- Top and sides of a small tracked robot's body. It carries 1 kg on top and holds everything else. Dry indoor use; 3,000 a year.
- Datum: body middle; x along, y across, z up.
- Four gearmotors: axles at x ±79.4, z 0; flat outer faces at y ±62.5. Each slides ±1 mm in x. Inboard of the axle: collar Ø7.5 at 0, pip Ø4.2 at 11.2, M3 bolts at 20 (z ±8.75), hook 5 wide from 29.4 to 31.8.
- End covers, 1.5 thick, start at x ±75, flush with the top at z 22.5. M3 screws at x ±83: y ±57.5 above, ±55 below. Inside, they slope at 35° from x ±90.5, z ±21 to a face at x ±103.5.
- Bottom plate against z −21; M3 screws at (±40, ±55).
- A plug enters from above at (11.5, 1).
- Users add M3 equipment anywhere on top.
- Tracks run from y ±66.5 outwards.

One sheet has to join four motors, two covers and a floor squarely, so I fold the top and both walls from one blank of 1.5 mm 5052 aluminium, laser-cut and powder-coated.

If only a 50 mm wide strip carried the 10 N across the 125 mm between the walls, it would bend 0.4 mm. At 1 mm thickness it would be 1.4.

The top lies at z 22.5, but the flanges at its ends are folded 1.5 mm lower, so the covers finish flush. A 1.7 mm gap separates the two levels. All flanges are 14 mm wide, with 4.2 mm holes for clinch nuts. The upper nuts, 6.3 mm across, clear the folds by 0.35 mm. Their holes end 1.4 mm from the start of the bend, where 1.5 mm sheet needs about 3, so if they were cut to size in the blank, folding would pull them oval and the nuts could work loose. These four are therefore laser-cut at 3 mm, and drilled to 4.2 mm after folding, before the nuts go in. The drill takes off 0.6 mm all round, and the pulled edge with it. The model shows the finished holes, so the cutting file for the blank needs these four at 3 mm.

Every motor opening is a slot with 2 mm of travel, so the motors can tension the tracks. Slots 3.2 mm wide, lengthwise and crosswise, take M3 screws. An octagon of 19.5 x 34 mm leaves room for the plug.

CAD program (CadQuery, mm):

```python
"""Deck."""

import math
import cadquery as cq

BASE = 158.8
TAKE_UP = 1  # each gearmotor slides so far each way in the wall's slots, which takes up 4 more or less of track
T = 1.5
BEND_R = 1.5
HULL_L, HULL_W, HULL_H, SEAM_X, SEAM_GAP = 210, 128, 45, 75, 0.3
CHAMFER_X, CHAMFER_ANGLE = 91, 35
FACE_Z = HULL_H / 2 - (HULL_L / 2 - CHAMFER_X) * math.tan(math.radians(CHAMFER_ANGLE))
FLANGE_W, FLANGE_X, RELIEF = 14, 89, 1.7  # flanges under the caps and over the floor
ROW_X, FLOOR_SCREW_X, M3_CLEAR = 83, 40, 3.4
SCREW_Y = 57.5
LOWER_SCREW_Y = 55
CLINCH_HOLE = 4.2
WALL_HOLES = ((-25, 6), (0, 4), (25, 7.5))  # x, diameter
CORNER_HOLE, CORNER_HOLE_D = (62, -57.5), 3.5
SLOT_W = 3.2  # for M3
OCTAGON, OCTAGON_AT, OCTAGON_CORNER = (19.5, 34), (11.5, 1), 4.5
CROSS_SLOTS = ((-50, -46.5, 36.5), (-4.5, -46.5, 45), (42, -26.5, -6), (65, -46.5, -3.5), (65, 5.5, 49.5))  # x, from y, to y
LONG_SLOTS = ((34.5, -24, -8), (28.5, -24, -8), (14, -30, -13), (8.5, -36, -11.5), (1, -23.5, -12), (-14, -23.5, -8), (-20, -23.5, -9),
              (-33, -41, -8), (14, 27.5, 44.5), (8.5, 34, 54), (1, 27.5, 39), (-33, 6, 56))  # y, from x, to x
MOUNT_X = 20
MOUNT_Y = 8.75
HOOK_X = 30.4
HOOK_POST = 1.4
HOOK_LIP = 1
HOOK_W = 5
COLLAR_D = 7.5
PIP_D = 4.2
MODULE = 0.5
MESH_IN = 0.05  # long teeth and closer axes keep the gears in contact when the play in their bores parts them
STEP_PINION_TEETH, OUTPUT_WHEEL_TEETH = 9, 36
GEAR_PIN_X = MODULE * (OUTPUT_WHEEL_TEETH + STEP_PINION_TEETH) / 2 - MESH_IN


def pair(x, y):
    return (x, y), (x, -y)


def plate_openings():
    """The octagon and the slots in the top."""
    octagon = (
        cq.Workplane("XY", origin=(*OCTAGON_AT, TAB_TOP))
        .rect(*OCTAGON)
        .extrude(T)
        .edges("|Z")
        .chamfer(OCTAGON_CORNER)
    )
    slots = cq.Workplane("XY", origin=(0, 0, TAB_TOP))
    for x, y0, y1 in CROSS_SLOTS:
        slots = slots.moveTo(x, (y0 + y1) / 2).slot2D(y1 - y0, SLOT_W, 90)
    for y, x0, x1 in LONG_SLOTS:
        slots = slots.moveTo((x0 + x1) / 2, y).slot2D(x1 - x0, SLOT_W)
    return slots.extrude(T).union(octagon)


def cap_corners(inset):
    """The four folds of an end cap, inset from its outside."""
    slope = math.radians(CHAMFER_ANGLE)
    top = (CHAMFER_X - inset * math.tan(slope / 2), HULL_H / 2 - inset)
    nose = (HULL_L / 2 - inset, FACE_Z - inset * math.tan(math.pi / 4 - slope / 2))
    return [top, nose, (nose[0], -nose[1]), (top[0], -top[1])]


def wall_openings(wall):
    """One side wall's holes, seen from outside."""
    openings = cq.Workplane(wall)
    for x, d in WALL_HOLES:
        openings = openings.moveTo(x, 0).circle(d / 2)
    for end in (-1, 1):
        for d, spots in ((COLLAR_D + 0.4, [(0, 0)]), (PIP_D + 0.4, [(GEAR_PIN_X, 0)]), (M3_CLEAR, pair(MOUNT_X, MOUNT_Y))):
            places = [(end * (BASE / 2 - x), y) for x, y in spots]
            openings = openings.pushPoints(places).slot2D(2 * TAKE_UP + d, d)
    hook_x = BASE / 2 - HOOK_X - (HOOK_POST - HOOK_LIP) / 2
    hooks = (
        cq.Workplane(wall)
        .pushPoints([(-hook_x, 0), (hook_x, 0)])
        .rect(HOOK_POST + HOOK_LIP + 2 * TAKE_UP + 0.8, HOOK_W + 1.4)
        .extrude(T)
        .edges("|Y")
        .fillet(0.8)
    )
    return openings.extrude(T).union(hooks)


TAB_TOP = HULL_H / 2 - T
WALL_Z = TAB_TOP - T - BEND_R
CAP_SCREWS = [(x, y) for x in (-ROW_X, ROW_X) for y in (-SCREW_Y, SCREW_Y)]
FLOOR_SCREWS = [*pair(-FLOOR_SCREW_X, LOWER_SCREW_Y), *pair(FLOOR_SCREW_X, LOWER_SCREW_Y)]
LOWER_SCREWS = [*pair(-ROW_X, LOWER_SCREW_Y), *pair(ROW_X, LOWER_SCREW_Y), *FLOOR_SCREWS]


def wall_end():
    """The corners of a side wall's end, which stands just clear inside its cap."""
    top, nose = cap_corners(T + 0.5)[:2]
    x = top[0] + (top[1] - WALL_Z) / math.tan(math.radians(CHAMFER_ANGLE))
    return [(x, WALL_Z), nose, (nose[0], -nose[1]), (x, -WALL_Z)]


def channel(top, bottom, open_top, half_length):
    length = 2 * half_length
    middle = cq.Workplane("XY", origin=(0, 0, (top + bottom) / 2))
    outside = middle.box(length, HULL_W, top - bottom).edges("|X").fillet(BEND_R + T)
    inside = middle.box(length, HULL_W - 2 * T, top - bottom - 2 * T).edges("|X").fillet(BEND_R)
    opening = cq.Workplane("XY", origin=(0, 0, 0 if open_top else bottom)).box(
        length, HULL_W - 2 * FLANGE_W, 2 * HULL_H if open_top else 4 * T
    )
    return outside.cut(inside).cut(opening)


def make_deck():
    """The deck, folded down into both side walls."""
    deck_x = SEAM_X - SEAM_GAP
    relief = cq.Workplane("XY", origin=(0, 0, WALL_Z - T)).box(
        2 * (deck_x + RELIEF), HULL_W, HULL_H, centered=(True, True, False)
    )
    deck = (
        channel(TAB_TOP, -TAB_TOP, True, FLANGE_X)
        .cut(relief)
        .union(channel(HULL_H / 2, -TAB_TOP, False, deck_x))
    )
    for side in (-1, 1):
        wall = cq.Plane(origin=(0, side * (HULL_W / 2 - T), 0), xDir=(-side, 0, 0), normal=(0, side, 0))
        corners = [(FLANGE_X, -WALL_Z), *wall_end()[::-1], (FLANGE_X, WALL_Z)]
        for end in (-1, 1):
            deck = deck.union(cq.Workplane(wall).polyline([(end * x, z) for x, z in corners]).close().extrude(T))
        deck = deck.cut(wall_openings(wall))
    deck = deck.cut(plate_openings())

    corner_hole = cq.Workplane("XY", origin=(*CORNER_HOLE, TAB_TOP)).circle(CORNER_HOLE_D / 2).extrude(T)
    # near the folds: cut 3 in the blank, drilled to size after folding
    cap_holes = cq.Workplane("XY").pushPoints(CAP_SCREWS).circle(CLINCH_HOLE / 2).extrude(HULL_H / 2)
    lower_holes = cq.Workplane("XY").pushPoints(LOWER_SCREWS).circle(CLINCH_HOLE / 2).extrude(-HULL_H / 2)
    return deck.cut(corner_hole).cut(cap_holes).cut(lower_holes)


result = make_deck()
```
